A filled tray hangs from hooks that swing in under its end rims. Design one hook. Datum: the axis of its shaft, with u outward.

- Shaft: 11.96 mm, with a parallel key 4 mm wide whose top stands 7.5 mm from the axis, straight up when the hook is shut. The hook must not creep along the shaft.
- Tray: end at u = 4, side wall at u = -26, rim underside 29 mm below the axis.
- A rubber facing, 20 × 16 × 3 mm, lies on the hook, with 1 to 2 mm of play to the rim.
- The table is 50 mm below the axis. The hook swings 60° outward and must clear it throughout.
- Room along the shaft: 18 mm.
- Load: 46 N, or 138 N if one hook takes a whole end, at the tip.
- 72 a year.

I make it a C in side view: a hub round the shaft, an arm down outside the tray and a lip in under the rim. It is milled from 6061-T6 plate, 16 mm thick, which suits the rubber and the room on the shaft.

The lip's top lies 33.5 mm below the axis. With 3 mm of rubber that leaves 1.5 mm under the rim. Its tip reaches u = -12, which gives 16 mm under the rim and stays 14 mm off the tray's wall.

The lip is 8 mm thick. With 138 N at the tip, 20.5 mm from the corner's fillet, the stress is 138 × 20.5 / 171 = 16.5 MPa. A thicker lip would eat into the swing: the tip's lower corner passes 43.2 mm below the axis, 6.8 mm above the table.

The bore is reamed and a keyway broached for the torque. An M6 set screw from the back bears on the shaft and keeps the hook's place along it.

The model, in CadQuery:

```python
"""Finger. A key turns it, and a set screw keeps its place along the shaft. Without air, a lock on the shaft's drive holds it shut."""

import cadquery as cq

LEAD_IN = 0.4
SHAFT_D = 12
SHAFT_Z = 50
KEY_W = 4
KEYWAY_TOP = 7.8
HUB, FINGER_T, FINGER_BACK, FINGER_THROAT, FINGER_TIP, LIP_T, FINGER_R = 12, 16, 25, 13, -12, 8, 4.5
RUBBER_T = 3
TRAY_H = 24
TRAY_T = 3
RIM_UNDER = 1.5
LIP_Z = TRAY_H - TRAY_T - RIM_UNDER - RUBBER_T - SHAFT_Z
FINGER_SCREW_D = 6

heel = LIP_Z - LIP_T
corners = [(FINGER_BACK, HUB), (-HUB, HUB), (-HUB, -HUB), (FINGER_THROAT, -HUB), (FINGER_THROAT, LIP_Z), (FINGER_TIP, LIP_Z), (FINGER_TIP, heel), (FINGER_BACK, heel)]
finger = (
    cq.Workplane("XZ")
    .polyline(corners)
    .close()
    .extrude(FINGER_T / 2, both=True)
    .edges("|Y")
    .filter(lambda e: e.Center().x > FINGER_TIP + 1 or e.Center().z > LIP_Z + 1)
    .fillet(FINGER_R)
)

# Set screw hole, from the back into the shaft's bore
finger = finger.copyWorkplane(cq.Workplane("YZ", origin=(FINGER_BACK, 0, 0))).cskHole(
    FINGER_SCREW_D, FINGER_SCREW_D + 2 * LEAD_IN, 90, depth=FINGER_BACK - 4
)

# Shaft's bore, reamed to H7
finger = finger.copyWorkplane(cq.Workplane("ZX", origin=(0, FINGER_T / 2, 0))).cskHole(
    SHAFT_D, SHAFT_D + 2 * LEAD_IN, 90
)

keyway = cq.Workplane("XY").box(KEY_W, FINGER_T, KEYWAY_TOP, centered=(True, True, False))

result = finger.cut(keyway)
```
